Each end of a painting robot's upper arm has a hub with a ring of deep-set bolts and a grease plug. They need a lid that keeps paint out of the bolt heads and comes off for greasing. It carries no load and need not seal.

The hub has a flat, round seat 122 mm in diameter. Counted from its centre, the bolt pockets reach out to a radius of 58 mm, and three M4 threads lie on a 110 mm circle, 120 degrees apart. All bolt heads are below the seat. Overspray builds up on the lid and is wiped off with thinners. With two hubs on each robot, that comes to 600 a year.

Paint would chip round the screws each time the lid comes off for greasing, so the lid is bare 304 stainless, polished so that it wipes clean.

A diameter of 119 mm covers the bolt pockets by 1.5 mm and leaves the same gap to the edge of the seat. Three 4.5 mm holes on the 110 mm circle take the screws.

A flat disc of 1.21 mm sheet would drum and show every dent. The middle is therefore raised by 7 mm: a flat crown of 44 mm radius, then a sloping wall that meets the flat rim at 49. The step stiffens the sheet, while the rim stays flat under the screws. The shape is round, so it is spun over a simple former; a pair of press dies would be hard to pay back on 600 a year. The holes are drilled afterwards.

The part in build123d (millimetres):

```python
"""Hub disc, drawn with its outside toward -z; the rim lies on the hub's seat at z = 7."""

from collections import namedtuple
from build123d import *

LEAD = 0.5
DRILL_POINT = 0.6
Thread = namedtuple("Thread", "pitch clear head key")
METRIC = {3: Thread(0.5, 3.4, 5.5, 2.5), 4: Thread(0.7, 4.5, 7, 3), 5: Thread(0.8, 5.5, 8.5, 4), 6: Thread(1, 6.6, 10, 5), 8: Thread(1.25, 9, 13, 6),
          10: Thread(1.5, 11, 16, 8), 12: Thread(1.75, 13.5, 18, 10), 16: Thread(2, 18, 24, 14)}
X, Y, Z = Vector(1, 0, 0), Vector(0, 1, 0), Vector(0, 0, 1)


def ring(pcd, count, start=0):
    """Points on a bolt circle."""
    return [(p.position.X, p.position.Y) for p in PolarLocations(pcd / 2, count, start).local_locations]


def facing(way, x=0, y=0, z=0):
    """The plane through a point that looks along way."""
    return Plane((x, y, z), Y if abs(way.X) == 1 else X, way)


Cut = namedtuple("Cut", "kind plane spots size depth above cored fit pitch through ledge drilled", defaults=(0, 0, 0, False, 0, False, 0, 0))


def drill(plane, spots, d, depth, above=0):
    """A through hole."""
    return Cut("drill", plane, spots, d, depth, above, through=True)


def clearance(plane, spots, screw, depth, above=0):
    return drill(plane, spots, METRIC[screw].clear, depth, above)


def tap_drill(cut):
    return round(cut.size - cut.pitch + 0.01, 1)


def revolved(points, axis=Axis.Z):
    """A solid of revolution from (radius, height) corners, about z or x."""
    with BuildPart(mode=Mode.PRIVATE) as solid:
        with BuildSketch(Plane.XZ):
            Polygon(*(points if axis == Axis.Z else [(h, r) for r, h in points]), align=None)
        revolve(axis=axis)
    return solid.part


def cutter(cut):
    """The metal that one feature takes away."""
    top, floor = cut.above, -cut.depth
    if cut.kind == "face":
        return Solid.make_box(*cut.size, top, Plane((-cut.size[0] / 2, -cut.size[1] / 2, 0)))
    if cut.kind in ("pocket", "notch", "slot"):
        with BuildPart(mode=Mode.PRIVATE) as room:
            with BuildSketch(Plane.XY.offset(floor)):
                width, height, radius = cut.size
                SlotOverall(height, width, rotation=90) if 2 * radius == width else RectangleRounded(width, height, radius)
            extrude(amount=top - floor)
        return room.part
    if cut.kind == "spigot":
        r, outside = cut.size[0] / 2, cut.size[1] / 2
        return revolved([(r - LEAD - 1, 1), (r, -LEAD), (r, floor), (outside, floor), (outside, 1)])
    r = cut.size / 2
    rim = [(r + LEAD, top), (r, -LEAD)] if cut.kind in ("bore", "mouth") and cut.fit else [(r, top)]
    core, deeper = (tap_drill(cut) / 2, max(2 * cut.pitch, cut.drilled - cut.depth)) if cut.kind == "tap" else (r - 0.1, 1)
    pilot = [(core, floor), (core, floor - deeper)] if cut.kind in ("tap", "ream") and not cut.through else []
    outline = [*rim, (r, floor), *pilot]
    return revolved([(0, top), *outline, (0, outline[-1][1] - (DRILL_POINT * outline[-1][0] if cut.drilled else 0))])


def machine(cuts):
    """Takes a table of features out of the part that is being built."""
    for cut in cuts.values():
        tool = cutter(cut)
        add([cut.plane.location * Pos(spot) * tool for spot in cut.spots], mode=Mode.SUBTRACT)


DISC_SCREWS = ring(110, 3, 60)
DISC_T = 1.21
DISC_R = 59.5
DISC_DOME = (44, 49, 7)  # radius of the crown and of its foot, height


def disc_profile():
    """The hub disc's inner face from its crown, on z = 0, to its rim."""
    crown, foot, height = DISC_DOME
    with BuildLine(Plane.XZ, mode=Mode.PRIVATE) as profile:
        FilletPolyline((0, 0), (crown, 0), (foot, height), (DISC_R, height), radius=3)
    return profile.wire()


DISC_CUTS = {"screw holes": clearance(facing(-Z, z=DISC_DOME[2] - DISC_T), DISC_SCREWS, 4, DISC_T, above=1)}

with BuildPart() as part:
    with BuildSketch(Plane.XZ):
        with BuildLine():
            add(Plane.XZ.to_local_coords(disc_profile()))
            offset(amount=DISC_T, side=Side.RIGHT, closed=False)
            Line((0, 0), (0, -DISC_T))
            Line((DISC_R, DISC_DOME[2]), (DISC_R, DISC_DOME[2] - DISC_T))
            add(Plane.XZ.to_local_coords(disc_profile()))
        make_face()
    revolve(axis=Axis.Z)
    machine(DISC_CUTS)

result = part.part
```
